People watch a liquid level through a 25 mm thick glass window in a vessel at 83 bar. If the glass ever breaks, this part stands between the splinters and their eyes.

- Splinters come out of a 37 mm opening on the window's axis, just below the face of a brass cover plate.
- The plate has four M2.5 tapped holes, 6 mm deep, on a 31.5 mm radius at 0°, 90°, 180° and 270°.
- On each hole sits a 2 mm spacer, 6 mm across, so that escaping gas leaves sideways. The part need not seal, but it must stay on its screws while the gas pushes on it, with up to 83 bar over the 37 mm opening and a falling pressure from there to the part's edge.
- Heads of the plate's own screws begin 43 mm from the axis and must stay reachable.
- The window must be seen clearly through it.
- Room temperature; wiped with ethanol.
- 120 are needed a year.

Glass would add splinters of its own, and acrylic cracks under a sharp blow. Polycarbonate is clear and yields before it breaks, so the guard is a disc of it, 12.7 mm thick, which is a stock sheet size. What it stops has still to be tested by breaking a window behind it.

At 76 mm across, it overlaps the 37 mm opening by 19.5 mm all round, so no splinter has a straight way to eyes in front of it. Its edge, at 38 mm radius, stays 5 mm inside the plate's screw heads.

Four plain 4.4 mm holes give M4 screws 0.4 mm of play. Polycarbonate grows with heat more than brass does, and a tight hole would start cracks.

M2.5 screws, which the plate is tapped for, are too small for the push of the gas. 83 bar over the 37 mm opening is 8.9 kN, or 2.2 kN a screw. A 4.5 mm head rests on only 9.3 mm² of polycarbonate round a 2.9 mm hole, and would press on it with 240 MPa, where it yields at about 65 MPa. The heads would sink in, and the guard could come off. The gas under the rest of the disc pushes too. If its pressure falls evenly from 83 bar at the opening to nothing at the edge, it adds 12.7 kN. That makes 21.6 kN, or 5.4 kN a screw, and an M2.5 screw of class 12.9 breaks at 4.1 kN.

So the guard gets four M4 x 35 screws of class 12.9, which bear 8.5 kN each before they stretch for good. Under each head goes a steel washer 12 mm across and 3 mm thick, the widest that the disc's flat face takes. It rests on 98 mm² and presses with 55 MPa.

The 6 mm plate could bend under 21.6 kN, so the screws pass through it and hold in the vessel's brass. This is asked of the neighbours' designers: in the vessel, four M4 holes behind the plate's, threaded 12 mm deep; in the plate and its gasket, 4.5 mm clearance holes in place of the M2.5 threads; and 2 mm spacers with a 4.3 mm bore, 8 mm across. Past washer, disc, spacer, and 7.5 mm of plate and gasket, the screws reach 9.8 mm into the vessel.

These sums leave out how the disc itself bends between its screws, and the true fall of the pressure isn't known. The test with a broken window must also show that the guard stays on; if it doesn't, it needs a thicker disc or more screws.

The disc is milled from sheet, which needs no mould, and the cut faces are polished. The front edge has a 0.5 mm chamfer.

CAD program (OpenSCAD, mm):

```openscad
// Shield.

$fn = 192;

EDGE = 0.5;
SHIELD_D = 76;
SHIELD_T = 12.7;
SHIELD_SCREW_R = 31.5;
SHIELD_HOLE = 4.4;  // M4 screws, with 12 mm steel washers under their heads
SHIELD_ANGLES = [0:90:270];
eps = 0.01;

// a guard against splinters, which stands off the plate
module shield() {
    difference() {
        rotate_extrude()
            polygon([
                [0, 0],
                [SHIELD_D / 2, 0],
                [SHIELD_D / 2, SHIELD_T - EDGE],
                [SHIELD_D / 2 - EDGE, SHIELD_T],
                [0, SHIELD_T]
            ]);
        for (a = SHIELD_ANGLES)
            rotate([0, 0, a])
                translate([SHIELD_SCREW_R, 0, -eps])
                    cylinder(d = SHIELD_HOLE, h = SHIELD_T + 2 * eps);
    }
}

shield();
```
